Under each heel of a walking exoskeleton runs a steel stirrup. This piece lies between it and the floor.

- The stirrup is 40 mm wide and 98 mm long across the foot. Its middle 80 mm is flat; both ends curve upward with a 9 mm radius.
- Up to 4 mm of height is available above the floor.
- A wearer of 80 kg may stand on one heel, and each step lands here; the peak is estimated at 1,370 N.
- It must grip smooth hospital floors and not let steel touch them, also when the foot tips sideways.
- It wears, and must be simple to replace.
- 40 pieces a year, the same for left and right.

Grip and wear call for rubber, and the pressure is low: 1,370 N on the flat 40 × 80 mm is 0.43 MPa. A 3 mm NBR sheet carries that with little squeeze and stays within the 4 mm of height.

The pad is a rectangle, 40 by 98 mm. It covers the stirrup's full width and reaches out under both curved ends, so rubber meets the floor first when the foot tips. Corners are rounded at 1 mm.

It is cut from fine-ribbed NBR sheet, 3 mm thick overall, and glued on with the ribs down. A worn one is peeled off and replaced before its grooves are gone, and with no left or right there is only one spare to keep. Hospital floors are mopped daily, and under a smooth pad water would stay between rubber and floor and the heel could slide. So the underside has 13 grooves, 1.5 mm wide and 1 mm deep, one every 3 mm. They run along the 98 mm side, across the direction of walking, and let the water out at both ends. The ribs between them take up 20.5 of the 40 mm, so the pressure on them is 1,370 N on 20.5 × 80 mm, or 0.84 MPa, still low. Until its grip has been tried on a wet floor, the wearer keeps to dry ones.

CAD program (FreeCAD, mm):

```python
"""Heel tread."""

import FreeCAD as App
import Part
from FreeCAD import Vector

HUB_Z = (54, 63)
TREAD_T = 3
GROOVE, GROOVE_PITCH, GROOVES = (1.5, 1), 3, range(-6, 7)  # width and depth; counted from the middle
SUPPORT_T = 3
SUPPORT_INNER = HUB_Z[0] - SUPPORT_T
SUPPORTS = {"heel": dict(outer=149, tread=(-63, -23)),
            "toe": dict(outer=168, tread=(102, 142))}


def flat_pad(wide, long, thick):
    pad = Part.makeBox(wide, long, thick, Vector(-wide / 2, -long / 2, 0))
    uprights = [e for e in pad.Edges if abs(e.CenterOfMass.z - thick / 2) < 1e-6]
    return pad.makeFillet(1, uprights)


kind = "heel"

x0, x1 = SUPPORTS[kind]["tread"]

wide, long = x1 - x0, SUPPORTS[kind]["outer"] - SUPPORT_INNER

tread = flat_pad(wide, long, TREAD_T)
grooves = []
for k in GROOVES:  # in the face on the floor, z = 0, across the direction of walking
    middle = k * GROOVE_PITCH
    grooves.append(Part.makeBox(GROOVE[0], 2 * long, GROOVE[1], Vector(middle - GROOVE[0] / 2, -long, 0)))

result = tread.cut(grooves)
Part.show(result)
```
